Where the power lead enters a motor we need a seal to IP55 at about 80 °C. Datum: the centre of the window on the housing's flat; heights are above the flat.

The window is a round-ended slot, 12 across by 6 along, through a wall 2.5 mm thick at its middle. The lead, 6.5 mm, comes in from the front at height 5.5. Its jacket ends 2.1 in front of the datum, and four 1.2 mm cores turn down into the motor. Resin is later poured against the window from inside.

A plastic outlet covers it all, its underside 0.8 above the flat. Its room is 17 wide, from 3.6 in front to 4.2 behind, 10.3 high in the middle and 7.9 at the sides. Its front wall, 6.8 to 8.3 in front, has an opening 6.9 wide that is open below the lead. Between that wall and the room lie a ring crimped on the lead and the rib that stops it. The outlet stands on a hard foot, which begins 5.7 behind. The outlet can't be relied on to press the seal. 60,000 a year.

With no pressure from the outlet, the rubber has to seal by its own stretch. It is a closed nitrile boot with two tight places.

The lead's hole is 5.9 mm for a 6.5 mm jacket, 0.3 mm of squeeze all round, in a front wall 1.4 mm thick. The neck is 12.7 by 6.7 mm for the 12 by 6 window, 0.35 mm a side, with a chamfer to start it. It is 2.9 mm long, so it comes through the middle of the wall and the resin backs it.

Inside, a hollow of 10.2 by 4.2 mm gives the cores room to turn down. The boot's outside stays 0.1 mm clear of the outlet's room. A mat 0.8 mm thick just fills the gap under the outlet without lifting it, and a cradle in front closes the opening below the lead.

The boot is pressed in a mould with a core for the hollow; a pin for the lead's hole is drawn out first.

The model, in CadQuery:

```python
"""Power seal. A closed boot on a mat. It is tight on the lead and in the window by its own stretch, so that no steady force lifts the outlet, which only covers it.

y runs up from the outlet's underside, 0.8 above the flat; z runs back from the outlet's front, 8.3 in front of the window's centre.
POWER_Y is measured from the motor's axis, OUTLET_Z and WINDOW_Z from its mounting face."""

import cadquery as cq

SIZE = 60
DRAFT = 1
LEAD_IN = 0.3
WINDOW_W, WINDOW_L, WINDOW_Z = 12, 6, 79.8  # for the power cores
SEAL_GAP = 0.8  # the outlet's hard foot keeps it this far from the housing
POWER_D = 6.5
OUTLET_Z = 71.5
OUTLET_W = 20
HOOD_L, HOOD_H, HOOD_SHOULDER, HOOD_ROOF, OUTLET_WALL = 14, 11, 7.8, 12, 1.5
POWER_Y = 35.5  # the lead's axis
SEAL_RIM = 0.5
RELIEF_RING_L = 1.8
RELIEF_Z = 1.7
STOP_RIB = 1.2
BOOT_PLAY, BOOT_H, BOOT_GRIP = 0.1, 8, 0.3  # to the outlet, height of its hollow, squeeze on the lead
NECK_T, NECK_H, NECK_SQUEEZE = 0.9, 2.9, 0.35  # the seal's neck in the frame's window, which the resin backs
CABLE_PLAY = 0.4
HOOD_ROUND = 0.4


def level(y):
    """A workplane at height y that looks up; its second axis is -z."""
    return cq.Workplane(cq.Plane(origin=(0, y, 0), xDir=(1, 0, 0), normal=(0, 1, 0)))


OUTLET_Y = SIZE / 2 + SEAL_GAP
LEAD_HEIGHT = POWER_Y - OUTLET_Y
STOP_RIB_Z = RELIEF_Z + RELIEF_RING_L
BOOT_Z = STOP_RIB_Z + STOP_RIB + BOOT_PLAY


def hood(wall):
    """The outlet's hood with its bevelled roof, or with a wall, the room inside it."""
    high = HOOD_H - wall
    plan = cq.Sketch().rect(OUTLET_W - 2 * wall, HOOD_L - 2 * wall).vertices().fillet(0.8)
    body = level(0).center(0, -HOOD_L / 2).placeSketch(plan).extrude(high, taper=DRAFT)
    roof = HOOD_ROOF / 2 - wall / 3
    fall = (HOOD_H - HOOD_SHOULDER) / (OUTLET_W - HOOD_ROOF) * 2
    bevel = (
        cq.Workplane("XY")
        .polyline([(roof, high), (roof + HOOD_H, high - HOOD_H * fall), (roof + HOOD_H, high)])
        .close()
        .extrude(HOOD_L)
    )
    body = body.cut(bevel).cut(bevel.mirror("YZ"))
    return body.edges().filter(lambda edge: edge.BoundingBox().ymin > high / 2).fillet(HOOD_ROUND)


def seal_hollow():
    """Where the cores turn down from the lead into the motor."""
    return (
        level(-SEAL_GAP - NECK_H)
        .center(0, OUTLET_Z - WINDOW_Z)
        .slot2D(WINDOW_W - 2 * NECK_T, WINDOW_L - 2 * NECK_T)
        .extrude(NECK_H + SEAL_GAP + BOOT_H)
    )


boot = hood(OUTLET_WALL + BOOT_PLAY).intersect(
    cq.Workplane("XY", origin=(0, 0, BOOT_Z)).box(2 * OUTLET_W, 4 * HOOD_H, 2 * HOOD_L, centered=(True, True, False))
)
mat = (
    level(0)
    .center(0, (SEAL_RIM + BOOT_PLAY - HOOD_L) / 2)
    .rect(OUTLET_W + 2 * SEAL_RIM, HOOD_L + SEAL_RIM - BOOT_PLAY)
    .extrude(-SEAL_GAP)
    .edges("|Y")
    .fillet(1)
)
neck = (
    level(-SEAL_GAP)
    .center(0, OUTLET_Z - WINDOW_Z)
    .slot2D(WINDOW_W + 2 * NECK_SQUEEZE, WINDOW_L + 2 * NECK_SQUEEZE)
    .extrude(-NECK_H)
    .faces("<Y")
    .edges()
    .chamfer(NECK_SQUEEZE + LEAD_IN / 2)
)
# cradle under the lead
cradle = (
    level(0)
    .center(0, -OUTLET_WALL / 2)
    .rect(POWER_D + CABLE_PLAY, OUTLET_WALL)
    .extrude(LEAD_HEIGHT - POWER_D / 4)
)
lead = (
    cq.Workplane("XY", origin=(0, LEAD_HEIGHT, 0))
    .circle(POWER_D / 2 - BOOT_GRIP)
    .extrude(WINDOW_Z - OUTLET_Z)
)

result = boot.union(mat).union(neck).cut(seal_hollow()).union(cradle).cut(lead)
```
